The deck carries a delivery robot's tower, about 65 kg with food, on four short posts. From the point midway between the drive wheels (x across, y rearward), which lies 10.5 mm behind the deck's own middle, M6 threads in the posts lie at (±152, −179), (±109, 159) and (±151, 159). Two uprights have M6 threads at x ±44, y ±219.5 and ±231.5, and two beams at x ±69, y ±60 and ±175. M4 screws hold covers at (±150, ±70), (±204, ±90) and (±150, ±125), and M3 standoffs carry a circuit board at (±55, −37) and (±55, −103). Cables rise inside the rear posts at (±130, 159), through a 31 × 20 mm passage. The covers' inner face is a bowed outline, 468 × 515 mm, from y −268 to 247. A push at the tower's head brings 95 N m fore and aft. It works indoors; 2,000 a year.

Everything here meets a flat face, so the deck is a single laser-cut sheet of S235, tapped and powder-coated. Steel of 4 mm gives the cover screws a full diameter of M4 thread, which saves sixteen nuts together with the M3 holes.

The push of 95 N m over 338 mm between the front and rear posts adds 280 N to one pair and takes it from the other. M6 screws through 6.6 mm holes carry that easily. The outline follows the covers, 3 mm inside them, 462 × 509 mm.

Two 28 × 18 mm slots continue the passages in the rear posts. One opening of 104 × 150 mm behind the board takes half a kilogram out of the sheet.

CAD program (build123d, mm):

```python
"""Deck."""

import math
from build123d import *

WALL = 3  # moulded covers
SIDES = (1, -1)  # left, right
CLEAR = {3: 3.4, 4: 4.5, 5: 5.5, 6: 6.6}  # clearance holes by thread
HALF_WIDTH, FRONT, REAR = 245, -279, 258
SIDE_BOW, END_BOW, CORNER = 1300, 1150, 85
LINER_Y = 210
PAN_WELLS, RAIL_WELLS, LINER_WELLS = (150, 70), (204, 90), (150, 125)  # x, y of each four
SHEET_T = 4
DECK_IN = 14
BOARD_SCREWS = (55, 33)
POST_X = 152
POST_Y = -179
SUPPORT_X = 130
SUPPORT_Y = 159
SUPPORT_PORT = 21
CONTROLLER_Y = -70
UPRIGHT_Y = LINER_Y + WALL
UPRIGHT_PORTS = [(44, 18.5), (44, 6.5)]  # x, and depth from the upright's inner face
BEAM_X = 69
BEAM_SCREW_YS = (60, 175)


def contour(points, place):
    """A closed wire through (u, v) or (u, v, corner radius); place(u, v) sets it in space."""
    corners = []
    for before, here, after in zip(points[-1:] + points[:-1], points, points[1:] + points[:1]):
        at, radius = Vector(here[:2]), here[2] if len(here) > 2 else 0
        if radius <= 0:
            corners.append([at])
            continue
        back, on = (Vector(before[:2]) - at).normalized(), (Vector(after[:2]) - at).normalized()
        half = math.acos(back.dot(on)) / 2
        run = radius / math.tan(half)
        corners.append([at + back * run, at + (back + on).normalized() * (radius / math.sin(half) - radius), at + on * run])
    corners = [[Vector(place(p.X, p.Y)) for p in corner] for corner in corners]
    edges = []
    for corner, following in zip(corners, corners[1:] + corners[:1]):
        if len(corner) == 3:
            edges.append(Edge.make_three_point_arc(*corner))
        if (following[0] - corner[-1]).length > 1e-6:
            edges.append(Edge.make_line(corner[-1], following[0]))
    return Wire(edges)


def oblong(half_u, half_v, radius, u=0, v=0):
    return [(u + a * half_u, v + b * half_v, radius) for a, b in ((1, -1), (1, 1), (-1, 1), (-1, -1))]


def at_z(z):
    return lambda x, y: (x, y, z)


def bowed(half, near, far, side_bow, end_bow, corner, by, z):
    """Four bowed faces and four corners, set in by so much."""
    side = Vector(half - side_bow, 0)
    arcs = []
    for apex, way in ((near, -1), (far, 1)):
        end = Vector(0, apex - way * end_bow)
        a, b, span = side_bow - corner, end_bow - corner, end - side
        along = (a * a - b * b + span.length**2) / (2 * span.length)
        centre = side + span.normalized() * along + Vector(-span.Y, span.X).normalized() * (way * math.sqrt(a * a - along * along))
        to_side, to_end = (centre - side).normalized(), (centre - end).normalized()
        arcs.append([centre + n * (corner - by) for n in (to_end, (to_end + to_side).normalized(), to_side)[::-way]])
    right = [*arcs[0], Vector(half - by, 0), *arcs[1]]
    ring = [*right, Vector(0, far - by), *(Vector(-p.X, p.Y) for p in reversed(right)), Vector(0, near + by), right[0]]
    return Wire([Edge.make_three_point_arc(*(p + Vector(0, 0, z) for p in ring[k : k + 3])) for k in range(0, 16, 2)])


def plan(by, z):
    return bowed(HALF_WIDTH, FRONT, REAR, SIDE_BOW, END_BOW, CORNER, by, z)


def mirrored(*points):
    """Each point (x, ...) on the left and on the right."""
    return [(side * p[0], *p[1:]) for p in points for side in SIDES]


def four(x, y, y0=0):
    return mirrored((x, y0 - y), (x, y0 + y))


def flat(points):
    return Face(contour(points, at_z(0)))


def drill_plate(clear, tapped):
    """Bores the plate that is being built: both map a thread to its places."""
    for sizes, diameter in ((clear, CLEAR.get), (tapped, float)):
        for size, places in sizes.items():
            with Locations(*places):
                Hole(diameter(size) / 2)


POSTS = mirrored((POST_X, POST_Y))
SUPPORT_SCREWS = mirrored(*((SUPPORT_X + way * SUPPORT_PORT, SUPPORT_Y) for way in SIDES))
BEAM_BOLTS = [place for y in BEAM_SCREW_YS for place in four(BEAM_X, y)]
UPRIGHT_BOLTS = [place for x, deep in UPRIGHT_PORTS for place in four(x, UPRIGHT_Y + deep)]
DECK_HOLES = {6: POSTS + SUPPORT_SCREWS + UPRIGHT_BOLTS + BEAM_BOLTS}, {4: four(*PAN_WELLS) + four(*RAIL_WELLS) + four(*LINER_WELLS), 3: four(*BOARD_SCREWS, CONTROLLER_Y)}


def duct_slots():
    return [flat(oblong(14, 9, 5, side * SUPPORT_X, SUPPORT_Y)) for side in SIDES]


with BuildPart() as deck:
    with BuildSketch():
        add(Face(plan(DECK_IN, 0)))
        add(duct_slots() + [flat(oblong(52, 75, 20, v=85))], mode=Mode.SUBTRACT)
    extrude(amount=SHEET_T)
    drill_plate(*DECK_HOLES)

result = deck.part
```
